The load wheel of a 4 t forklift turns on a fixed steel pin, 50 mm in diameter, which is pushed in from the truck's side through two cheek plates. Something has to hold that pin.

- The pin's end is flush with the outer cheek's face and has an M10 thread in its middle, the datum. It lies in a 50.25 mm hole.
- The cheek has one more M10 thread, 48 mm above the pin's axis.
- The pin must neither turn nor move along its axis, in or out. The wheel's load of about 41 kN goes from pin to cheeks, and side thrust goes straight into the cheeks; neither reaches this part.
- A fitter must be able to draw the pin in the yard with one key size for each screw.
- Wet road, grit, washing. Yearly need: 40.

One plate screwed to both the pin and the cheek stops every movement. Its round end is 80 mm across and laps the 50.25 mm hole by about 15 mm all round. With the pin screwed to it, the pin can't slip inward; with the second bolt in the cheek, it can't come out. The tightened middle screw keeps it from turning by friction, which is enough, as no torque is meant to reach the pin.

The middle screw is countersunk. Its head is 6.2 mm deep, so a 9.53 mm plate leaves just over 3 mm of steel under it. The second hole is a plain 11 mm one, which takes up small errors in the 48 mm. Around it the plate narrows to a 16 mm radius, enough for the bolt's 16 mm head, and straight tangents join the two ends.

The load on it is small, so S355 plate, laser cut and powder coated, will do.

The part in CadQuery (millimetres):

```python
"""Axle keeper. The origin is the middle of the pin's end; x points up on the truck, z outward from the cheek."""

from math import acos, cos, degrees, radians, sin
import cadquery as cq

T10 = 9.53
CLEAR = {3: 3.4, 4: 4.5, 5: 5.5, 6: 6.6, 8: 9, 10: 11, 12: 13.5, 16: 17.5, 20: 22}
KEEPER_ARM = 48


def polar(r, angle):
    return r * cos(radians(angle)), r * sin(radians(angle))


def make_axle_keeper():
    size = 10
    big, small = 40, 16
    slant = degrees(acos((big - small) / KEEPER_ARM))
    bx, by = polar(big, slant)
    sx, sy = polar(small, slant)
    return (
        cq.Workplane("XY")
        .moveTo(bx, by)
        .threePointArc((-big, 0), (bx, -by))
        .lineTo(KEEPER_ARM + sx, -sy)
        .threePointArc((KEEPER_ARM + small, 0), (KEEPER_ARM + sx, sy))
        .close()
        .extrude(T10)
        .faces(">Z")
        .workplane(origin=(0, 0, T10))
        # Clearance hole for an ISO 10642 screw
        .cskHole(CLEAR[size], 2 * 1.12 * size, 90)
        .pushPoints([(KEEPER_ARM, 0)])
        .hole(CLEAR[size])
    )


result = make_axle_keeper()
```
